Wanted: the rear half of a small planet carrier, 1,500 a year, which supports the far ends of three planet pins. Heights are from the face where it meets the front half, z = 0, rearward positive.

- Pins: 3 mm diameter, on a 9.6 mm radius, ending at z = 10. Each carries 434 N at the peak, shared between the two halves.
- Planets: 14.9 mm outside, 6.5 mm wide, with a 0.5 mm washer at each side and 0.2 mm end play.
- Screws: M2.5, from the front half, on a 23.5 mm circle midway between the pins. They reach z = 5.7.
- Sun gear on the axis, 5.9 mm outside. A fixed sleeve, 11 mm outside, enters from the rear as far as z = 8.
- Surroundings: ring-gear teeth at 32.6 mm diameter, and a fixed wall at z = 10.5.
- It turns in grease at up to 570 rpm.

Planets, washers and end play add up to 6.5 + 1.0 + 0.2 = 7.7 mm. Three posts of that length stand between the planets and carry a plate 2.3 mm thick, which holds the pin ends.

Post and plate are one piece, so the only joint is at z = 0. The blank is turned to 30 mm diameter and 10 mm length. Three 16 mm windows are then milled, which leave 0.56 mm round each planet. What remains between them is the posts, with at least 1.5 mm of metal round each M2.5 thread. Walls this thin are the reason for steel, 42CrMo4, over aluminium.

The plate's 12 mm bore clears the fixed sleeve by 0.5 mm all round. The pins are pressed by 0.03 mm, so their holes are reamed with the front half screwed on, and the two stay together as a pair.

The model, in FreeCAD:

```python
"""Input cage."""

import math
import FreeCAD as App
import Part
from FreeCAD import Vector

PIN_GRIP = 0.03  # a ground pin in a hole from an undersize reamer, which runs through both plates of its carrier
LEAD = 0.3  # lead-in chamfer
BREAK = 0.2  # broken edge
THREADS = {2: (0.4, 2.4), 2.5: (0.45, 2.9), 3: (0.5, 3.4), 4: (0.7, 4.5)}  # ISO metric: pitch, clearance hole
MODULE1 = 0.4
SUN1 = 12
PLANET1 = 36
FACE1 = 6.5
PLANETS = 3
ORBIT1 = MODULE1 * (SUN1 + PLANET1) / 2
WASHER_T = 0.5
END_PLAY = 0.2
PIN1_D = 3
CAGE1_D, CAGE1_POST_BORE, CAGE1_WINDOW_D, CAGE1_BORE, CAGE1_L = 30, 18, 16, 12, 10
CAGE1_THREAD_L = 7
CAGE1_POST_L = FACE1 + 2 * WASHER_T + END_PLAY
CAGE1_SCREW = 2.5
CAGE1_PCD = 23.5


def polar(radius, angle):
    return radius * math.cos(math.radians(angle)), radius * math.sin(math.radians(angle))


def bolt_circle(diameter, count, start=0):
    return [polar(diameter / 2, start + 360 * k / count) for k in range(count)]


def hole(body, place, d, depth, mouth=0):
    """Cut a hole that is drilled rearward, toward +z."""
    body = body.cut(Part.makeCylinder(d / 2, depth, place))
    if mouth:
        body = body.cut(Part.makeCone(d / 2 + mouth, d / 2, mouth, place))
    return body


def tap_drill(size):
    return round(size - THREADS[size][0], 2)


def drilled_depth(size, length):
    return round(length + 2 * THREADS[size][0], 1)


def tapped(body, place, size, length):
    body = hole(body, place, tap_drill(size), drilled_depth(size, length))
    return hole(body, place, size, length, BREAK)


def lathe_section(points):
    """Half section of a turned piece, in corners (radius, z)."""
    corners = [Vector(r, 0, z) for r, z in points]
    return Part.Face(Part.makePolygon(corners + corners[:1]))


PIN1_HOLES = bolt_circle(2 * ORBIT1, PLANETS)
CAGE1_HOLES = bolt_circle(CAGE1_PCD, PLANETS, 180 / PLANETS)
CAGE1_PROFILE = [
    (CAGE1_POST_BORE / 2, 0),
    (CAGE1_D / 2 - BREAK, 0),
    (CAGE1_D / 2, BREAK),
    (CAGE1_D / 2, CAGE1_L - LEAD),
    (CAGE1_D / 2 - LEAD, CAGE1_L),
    (CAGE1_BORE / 2 + LEAD, CAGE1_L),
    (CAGE1_BORE / 2, CAGE1_L - LEAD),
    (CAGE1_BORE / 2, CAGE1_POST_L),
    (CAGE1_POST_BORE / 2, CAGE1_POST_L),
]

cage = lathe_section(CAGE1_PROFILE).revolve(Vector(0, 0, 0), Vector(0, 0, 1), 360)
for x, y in bolt_circle(2 * ORBIT1, PLANETS):
    cage = cage.cut(Part.makeCylinder(CAGE1_WINDOW_D / 2, CAGE1_POST_L, Vector(x, y, 0)))
cage = cage.removeSplitter()
for x, y in PIN1_HOLES:
    cage = hole(cage, Vector(x, y, CAGE1_POST_L), PIN1_D - PIN_GRIP, CAGE1_L - CAGE1_POST_L, LEAD)
for x, y in CAGE1_HOLES:
    cage = tapped(cage, Vector(x, y, 0), CAGE1_SCREW, CAGE1_THREAD_L)

result = cage.removeSplitter()
Part.show(result)
```
